This upper shell covers a balance's electronics and carries its glass weighing chamber. The front edge is y -125; x from the centre, z from the bench.
- Lower shell, 230 x 259 mm: screws from below, (±92, -76), (±92, 74), z 66; wall round its cell, x ±69, y -91 to 64, up to z 79.5.
- Loose metal floor tray, 175 mm wide inside: rests at z 96, rim down to z 93; takes up to 40 N.
- Pan's 10.5 mm spring at (0, -4), untouched.
- Tower on z 82: M3 screws from below, x ±30 and ±70, y 112; wires at (0, 110.5).
- Front frame: tongues 16 x 2.5 mm at (±60, -93.5).
- Front cover: screws (±35, -110), z 64.
- Sliding glass doors: outer faces x ±94.4, lower edge z 85.
- Infrared sensors facing sideways at y -38, z 55.5, behind 35 x 9 mm windows.
- Status lamps, 5 mm, one on each side: y -65.6, z 51.6.
- Levelling wheels, 32 mm, z 35 to 47, jutting out at the corners: centres (±93.9, -105.1), (±95.7, 112).
- Bubble level, 13 mm: stands at (57, -109), z 72.5.
- Tray's earth contact, 3 mm, from below: (-30, 78).
Keep spills off the board below. 3,000 a year.

Spills and draughts shape this cover more than load does. It is moulded in ABS with 2.5 mm walls. Nearly everything draws along z; the sensor openings need a slide on each side.

The tray rests on a stage 174 mm wide, 0.5 mm clear of its rim on each side. The stage stands 14 mm above the shoulder, so liquid that runs off the tray lands well below the pan's hole. That hole is 14 mm wide and leaves 1.75 mm round the spring. The opening for the tower's wires lies on the shoulder itself, so it has a collar 6 mm high.

Under the stage a thin rib hangs down 14 mm and meets the wall round the cell. In front of the stage the shoulder's underside already lies at that wall's height.

Two fins stand about 0.6 mm outside the doors and overlap the glass by 6 mm, so a door cannot swing outward at its lower edge.

The part in CadQuery (millimetres):

```python
"""Top housing."""

from math import asin, atan2, cos, degrees, hypot, radians, sin, sqrt, tan
import cadquery as cq

WALL, DRAFT, RIB_DRAFT = 2.5, 1.5, 0.6
GLASS = 3
PILOT = 2.3
CLEAR = 3.4
BOSS = 6.4
BASE_FRONT, BASE_BACK, BASE_HALF, WAIST = -125, 134, 115, 104
SIDE_FRONT, SIDE_BACK = -98, 100
CORNERS = [((84, BASE_FRONT), (BASE_HALF, SIDE_FRONT)), ((BASE_HALF, SIDE_BACK), (90, BASE_BACK))]
CORNER_BULGE = 4
SEAM_Z = 42
SEAM_RISE = (-40, 48.5)
SEAM_CREST = (25, 54)
DECK_Z, SHOULDER_Z, SHOULDER_HALF, SHOULDER_DROP, STAGE_Z = 64, 82, 98, 7.5, 96
STAGE_HALF, STAGE_FRONT, APRON_HALF, APRON_Z = 87, -89, 76, 52
CASE_SCREWS, CASE_SEAT = [(s * 92, y) for s in (1, -1) for y in (-76, 74)], 66
DECK_SCREWS, TONGUES = [(-35, -110), (35, -110)], (-60, 60)
LEVEL_AT = (57, -109)
LEVEL_Z = 80.5
WHEEL_Z = 35
WHEEL_H = 12
WHEEL_SET_IN = 12.5
EYE_Y, EYE_Z, EYE_SLANT, EYE_SIZE, STATUS_AT = -38, 55.5, 7, (35, 9), (-28, -0.5)
BAY_HALF = 69
BAY_Y = (-91.4, 64.4)
BAY_TOP = SHOULDER_Z - WALL
BAY_WALL = 2.2
WIRE_WAY, CONTACT_AT = (0, 110.5), (-30, 78)  # the tower's wires and the floor plate's earth contact
PAN_Y = -4
TOWER_FRONT = 82
SCOOP_Y = 100
SCOOP_HALF = 85
SCOOP_R = (SCOOP_HALF**2 + (SCOOP_Y - TOWER_FRONT) ** 2) / (2 * (SCOOP_Y - TOWER_FRONT))
SPINE_FEET = [(x, 112) for x in (-70, -30, 30, 70)]
FRAME_BACK = -92.3
DOOR_X = 91.4
DOOR_Z = 85


def block(w, h, r, at, start, end, draft=0, true=None):
    """A rounded rectangle extruded from level start to end, narrowing by the draft; it has its size at level true."""
    grow = abs((start if true is None else true) - start) * tan(radians(draft))
    plan = cq.Workplane("XY", origin=(at[0], at[1], start))
    if r:
        plan = plan.rect(w - 2 * r, h - 2 * r).offset2D(r + grow)
    else:
        plan = plan.rect(w + 2 * grow, h + 2 * grow)
    return plan.extrude(end - start, taper=draft)


def cone(d, at, start, end, draft, true=None):
    """A round post from level start to end, narrowing by the draft; it has its diameter at level true."""
    slope, height = tan(radians(draft)), abs(end - start)
    r = d / 2 + abs((start if true is None else true) - start) * slope
    way = cq.Vector(0, 0, 1 if end > start else -1)
    return cq.Solid.makeCone(r, r - height * slope, height, cq.Vector(at[0], at[1], start), way)


def holes(d, places, start, end):
    return cq.Workplane("XY", origin=(0, 0, start)).pushPoints(places).circle(d / 2).extrude(end - start)


def corner(a, b, out):
    """The point that lies out from the middle of a corner's chord, and the angle of that way."""
    angle = atan2(b[1] - a[1], b[0] - a[0]) - radians(90)
    return ((a[0] + b[0]) / 2 + out * cos(angle), (a[1] + b[1]) / 2 + out * sin(angle)), degrees(angle)


def at_corner(tool, a, b, out):
    """A tool turned to look out of a corner and moved there."""
    (x, y), angle = corner(a, b, out)
    return tool.rotate((0, 0, 0), (0, 0, 1), angle).translate((x, y, 0))


SIDE_MID, SIDE_SAG = (SIDE_FRONT + SIDE_BACK) / 2, BASE_HALF - WAIST
SIDE_R = ((SIDE_BACK - SIDE_MID) ** 2 + SIDE_SAG**2) / (2 * SIDE_SAG)
EYE_TURN = asin((SIDE_MID - EYE_Y) / SIDE_R)
EYE = cq.Plane(
    origin=(WAIST + SIDE_R * (1 - cos(EYE_TURN)) - 0.3, EYE_Y, EYE_Z),
    xDir=(-sin(EYE_TURN), cos(EYE_TURN), tan(radians(EYE_SLANT))),
    normal=(cos(EYE_TURN), sin(EYE_TURN), 0),
)
SLIDE = cq.Plane(origin=EYE.origin.toTuple(), xDir=(0, 1, tan(radians(EYE_SLANT))), normal=(1, 0, 0))


def base(w=0):
    """The drafted body with hollow sides and bulging corners, inset by w."""
    low, high = SEAM_Z - 6, SHOULDER_Z + 1
    g0, g1 = [(SEAM_Z + 6 - z) * tan(radians(DRAFT)) - w for z in (low, high)]
    body = block(2 * BASE_HALF + 10, BASE_BACK - BASE_FRONT - 2 * w, 0, (0, (BASE_FRONT + BASE_BACK) / 2),
                 low, high, DRAFT, SEAM_Z + 6)
    waist = cq.Solid.makeCone(SIDE_R - g0, SIDE_R - g1, high - low, cq.Vector(WAIST + SIDE_R, SIDE_MID, low))
    tools = [cq.Workplane(obj=waist)]
    for a, b in CORNERS:
        r = ((hypot(b[0] - a[0], b[1] - a[1]) / 2) ** 2 + CORNER_BULGE**2) / (2 * CORNER_BULGE)
        (x, y), _ = corner(a, b, CORNER_BULGE - r)
        bulge = cq.Solid.makeCone(r + g0, r + g1, high - low, cq.Vector(x, y, low))
        tools.append(at_corner(block(40, 80, 0, (20, 0), low, high), a, b, -5).cut(bulge))
    for tool in tools:
        body = body.cut(tool).cut(tool.mirror("YZ"))
    return body


def shoulder(w=0):
    run, drop = 2 * (BASE_HALF - SHOULDER_HALF), 2 * SHOULDER_DROP
    x, z = SHOULDER_HALF - w * tan(atan2(drop, run) / 2), SHOULDER_Z - w
    return (
        cq.Workplane("XZ")
        .polyline([(-x - run, 0), (x + run, 0), (x + run, z - drop), (x, z), (-x, z), (-x - run, z - drop)])
        .close()
        .extrude(140, both=True)
    )


def scoop_y(x, gap=0):
    """Where the tower's concave wall, or an arc at a gap before it, passes x."""
    return SCOOP_Y - SCOOP_R + sqrt((SCOOP_R - gap) ** 2 - x * x)


def stage(w=0):
    """The raised stage with its rounded corners, inset by w."""
    gap, r = 4, 4
    half, front = STAGE_HALF - r, STAGE_FRONT + r
    back = scoop_y(half, gap + r)
    sections = []
    for z in (SHOULDER_Z - 4, STAGE_Z - w):
        grow = (STAGE_Z - 3 - z) * tan(radians(DRAFT))
        sections.append(
            cq.Workplane("XY", origin=(0, 0, z))
            .moveTo(-half, front)
            .lineTo(half, front)
            .lineTo(half, back)
            .threePointArc((0, SCOOP_Y - gap - r), (-half, back))
            .close()
            .offset2D(r - w + grow)
            .val()
        )
    return cq.Workplane(obj=cq.Solid.makeLoft(sections, True))


def hood(w=0):
    """The top housing's outside, or with w its room."""
    deck_front, apron_front = SIDE_FRONT + w, BASE_FRONT + 3.2 + w
    return (
        base(w)
        .intersect(shoulder(w))
        .union(stage(w))
        .cut(block(280, 40, 0, (0, deck_front - 20), 100, DECK_Z - w, RIB_DRAFT, DECK_Z))
        .cut(block(2 * (APRON_HALF + w), 40, 0, (0, apron_front - 20), 70, APRON_Z - w, RIB_DRAFT, APRON_Z))
    )


def bay(w, start, end, true):
    return block(2 * (BAY_HALF - w), BAY_Y[1] - BAY_Y[0] - 2 * w, 6 - w, (0, sum(BAY_Y) / 2), start, end, RIB_DRAFT, true)


def eye_cores(deep):
    """Window pocket, sensor opening and lamp hole of one side."""
    window = block(EYE_SIZE[0] + 0.5, EYE_SIZE[1] + 0.5, 1.2 + 0.25, (0, 0), 2, -1.5, 6, -1.5)
    opening = block(20, 5.6, 1, (0, 0), -deep, 0)
    lamp = cq.Solid.makeCylinder(
        5.05 / 2, deep + 3, EYE.toWorldCoords(STATUS_AT) - cq.Vector(deep, 0, 0), cq.Vector(1, 0, 0)
    )
    return [
        cq.Workplane(obj=window.val().moved(cq.Location(EYE))),
        cq.Workplane(obj=opening.val().moved(cq.Location(SLIDE))),
        cq.Workplane(obj=lamp),
    ]


seam = (
    cq.Workplane("YZ")
    .moveTo(-170, 0)
    .lineTo(-170, SEAM_Z)
    .lineTo(SIDE_FRONT, SEAM_Z)
    .lineTo(*SEAM_RISE)
    .threePointArc(SEAM_CREST, (SIDE_BACK, SEAM_Z))
    .lineTo(170, SEAM_Z)
    .lineTo(170, 0)
    .close()
    .extrude(130, both=True)
)
body = hood().cut(hood(WALL)).cut(seam)

# wheel windows
for a, b in CORNERS:
    window = block(22, 29, 0, (11, 0), SEAM_Z - 1, WHEEL_Z + WHEEL_H + 0.5, DRAFT, WHEEL_Z + WHEEL_H)
    window = at_corner(window, a, b, CORNER_BULGE - WHEEL_SET_IN)
    body = body.cut(window).cut(window.mirror("YZ"))

# case screw bosses
for place in CASE_SCREWS:
    body = body.union(cone(BOSS, place, SHOULDER_Z - 2, CASE_SEAT, RIB_DRAFT, CASE_SEAT))
body = body.cut(holes(PILOT, CASE_SCREWS, CASE_SEAT, SHOULDER_Z - 3))

# door guides
guide_x = DOOR_X + GLASS + 1.8
gusset = (
    cq.Workplane("XZ", origin=(0, 80, 0))
    .polyline([(-103, SHOULDER_Z - 4), (103, SHOULDER_Z - 4), (guide_x, DOOR_Z + 6), (-guide_x, DOOR_Z + 6)])
    .close()
    .extrude(10)
)
fin = block(8, 3, 1, (DOOR_X + GLASS + 4.5, 75), SHOULDER_Z - 2, DOOR_Z + 6, 1).intersect(gusset)
body = body.union(fin).union(fin.mirror("YZ"))

# bay wall, open at the front
ceiling = STAGE_Z - WALL
bay_wall = (
    bay(0.3, ceiling, BAY_TOP, ceiling)
    .cut(bay(BAY_WALL - 0.3, BAY_TOP, ceiling, ceiling))
    .cut(block(160, 30, 0, (0, STAGE_FRONT + 1 - 15), BAY_TOP, ceiling, RIB_DRAFT, ceiling))
)
body = body.union(bay_wall)

# earth contact
body = body.union(cone(BOSS, CONTACT_AT, ceiling, STAGE_Z - 7, RIB_DRAFT, STAGE_Z - 7))
body = body.cut(holes(3.05, [CONTACT_AT], STAGE_Z - 7, STAGE_Z))

# collar that keeps spills from the board
body = body.union(block(31.5, 11.5, 4, WIRE_WAY, SHOULDER_Z, SHOULDER_Z + 6, DRAFT))
body = body.cut(block(28, 8, 2.3, WIRE_WAY, SHOULDER_Z - WALL, SHOULDER_Z + 6, RIB_DRAFT, SHOULDER_Z + 6))

# level
body = body.union(cone(11, LEVEL_AT, DECK_Z, LEVEL_Z - 8, DRAFT))
body = body.cut(cone(7, LEVEL_AT, DECK_Z - WALL, LEVEL_Z - 10, DRAFT))

# openings in the stage, the shoulder and the deck
body = body.cut(holes(14, [(0, PAN_Y)], STAGE_Z - WALL, STAGE_Z))
for x in TONGUES:
    body = body.cut(block(16.4, 2.9, 0, (x, FRAME_BACK - WALL / 2), SHOULDER_Z - WALL, SHOULDER_Z))
body = body.cut(holes(CLEAR, SPINE_FEET, SHOULDER_Z - WALL, SHOULDER_Z))
body = body.cut(holes(CLEAR, DECK_SCREWS, DECK_Z - WALL, DECK_Z))

# eyes
for core in eye_cores(5):
    body = body.cut(core).cut(core.mirror("YZ"))

result = body
```
